A small reed sensor must watch the latch handle on each folding arm of a drone. Please design what carries it.

It mounts on a flat of the hinge bracket. In that plane, x runs outward along the arm and y across it. The flat spans x −34 to 0 and y −9 to 9, with M3 threads at x −28 and −20, y 0. From x −14 outward a 9 mm slot about y 0 splits it; the latch's stud swings in this slot and passes through the plane from x 3 on. The sensor weighs 5 g and lies against the same plane, on the bracket's side of it, covering x 30 to 53 and y 19 to 33. Its M3 screws come from below at x 34.5 and 48.5, y 29.5; its flange is 3 mm thick and the screws are 6 mm long.

The handle begins at x 20, is 34 mm wide about y 0, and swings through the plane. Expect vibration and wet spray. 8,000 a year.

Bracket flat and sensor share one plane, so a flat plate does the job without a bend. I laser-cut it from 3 mm 5052 sheet, tumble it and anodise it.

The handle decides the outline. The plate has to be beyond y = 17 before x reaches 20. It therefore leaves its foot on a slant and reaches y = 19 at x = 16, which gives 2 mm of clearance all along the handle. The slanting limb is about 15 mm wide, plenty for 5 g at the end.

Thickness follows from the sensor's screws: 6 mm less the 3 mm flange leaves 3 mm, so they end flush in threads cut straight into the plate, six turns of M3. No loose nuts are needed near the moving handle. The foot has two 3.4 mm holes, and two screws keep it from turning once they are tight. They don't set its angle: 0.4 mm of play over their pitch of 8 mm lets the plate stand 2.9° askew, which is 4 mm at its far end and puts it in the handle's way. So tighten them before the bracket goes onto the frame, where the side beam's end blocks the driver at x −28. Meanwhile hold the plate's edge, where it will run beside the handle, against a gauge with a 9 mm tongue in the bracket's slot and a side at y = 19.

The model, in build123d:

```python
"""Sensor plate."""

import math
from build123d import *

SIDES = (1, -1)
TAP_DRILL = {3: 2.5, 4: 3.3, 5: 4.2, 6: 5}
PITCH = {3: 0.5, 4: 0.7, 5: 0.8, 6: 1}
CLEAR = {3: 3.4, 4: 4.5, 5: 5.5, 6: 6.6}
SENSOR_SCREWS = (-28, -20)
SENSOR_PLATE_T = 3
REED_X = 41.5
REED_Y = 19
REED_SCREWS = [(REED_X + s * 7, REED_Y + 10.5) for s in SIDES]
Z = Vector(0, 0, 1)
CUT = Mode.SUBTRACT


def tan(angle):
    return math.tan(math.radians(angle))


def peg(at, along, d, length, draft=0, mode=Mode.ADD):
    """A round boss or hole from at, narrowing by its draft."""
    seat, tip = Plane(Vector(at), z_dir=Vector(along)), d / 2 - length * tan(draft)
    add(Solid.make_cone(d / 2, tip, length, seat) if draft else Solid.make_cylinder(d / 2, length, seat), mode=mode)


def outline(points, r=0, plane=Plane.XY):
    with BuildSketch(plane) as sketch:
        area = sum(a[0] * b[1] - a[1] * b[0] for a, b in zip(points, [*points[1:], points[0]]))
        Polygon(*(points if area > 0 else points[::-1]), align=None)
        if r:
            fillet(sketch.vertices(), r)
    return sketch.sketch


def turned(points, mode=Mode.ADD, at=Plane.XY):
    """A profile of (radius, z) revolved about the plane's z."""
    revolve(outline(points, plane=Plane(at.origin, at.x_dir, -at.y_dir)), Axis(at.origin, at.z_dir), mode=mode)


def hole(at, along, d, depth, **more):
    return dict(at=Vector(at), along=Vector(along).normalized(), d=d, depth=depth, **more)


def tapped(at, along, size, thread, depth=None):
    return hole(at, along, TAP_DRILL[size], depth or thread + 3 * PITCH[size] + 1.5, tap=size, tap_depth=thread)


def drill(holes):
    """Drilled holes with their points; threads are plain at the major diameter."""
    for h in holes:
        r, point, start = h.get("ream", h["d"]) / 2, 0.3 * h["d"], -1
        major = [(h["tap"] / 2, start), (h["tap"] / 2, h["tap_depth"]), (r, h["tap_depth"])] if "tap" in h else [(r, start)]
        turned([(0, start), *major, (r, h["depth"] - point), (0, h["depth"])], CUT, Plane(h["at"], z_dir=h["along"]))


PLATE_CORNER = 1.5
SENSOR_PLATE = [(-32, -6), (-2, -6), (-2, 5), (16, REED_Y), (55, REED_Y), (55, 35), (30, 35), (24, 29), (4, 29), (-26, 6), (-32, 6)]
SENSOR_PLATE_HOLES = [(x, 0, CLEAR[3]) for x in SENSOR_SCREWS]
SENSOR_PLATE_TAPS = [tapped((x, y, SENSOR_PLATE_T), -Z, 3, SENSOR_PLATE_T + 1) for x, y in REED_SCREWS]

with BuildPart() as plate:
    extrude(outline(SENSOR_PLATE, PLATE_CORNER), SENSOR_PLATE_T)
    for x, y, d in SENSOR_PLATE_HOLES:
        peg((x, y, 0), Z, d, SENSOR_PLATE_T, mode=CUT)
    drill(SENSOR_PLATE_TAPS)

result = plate.part
```
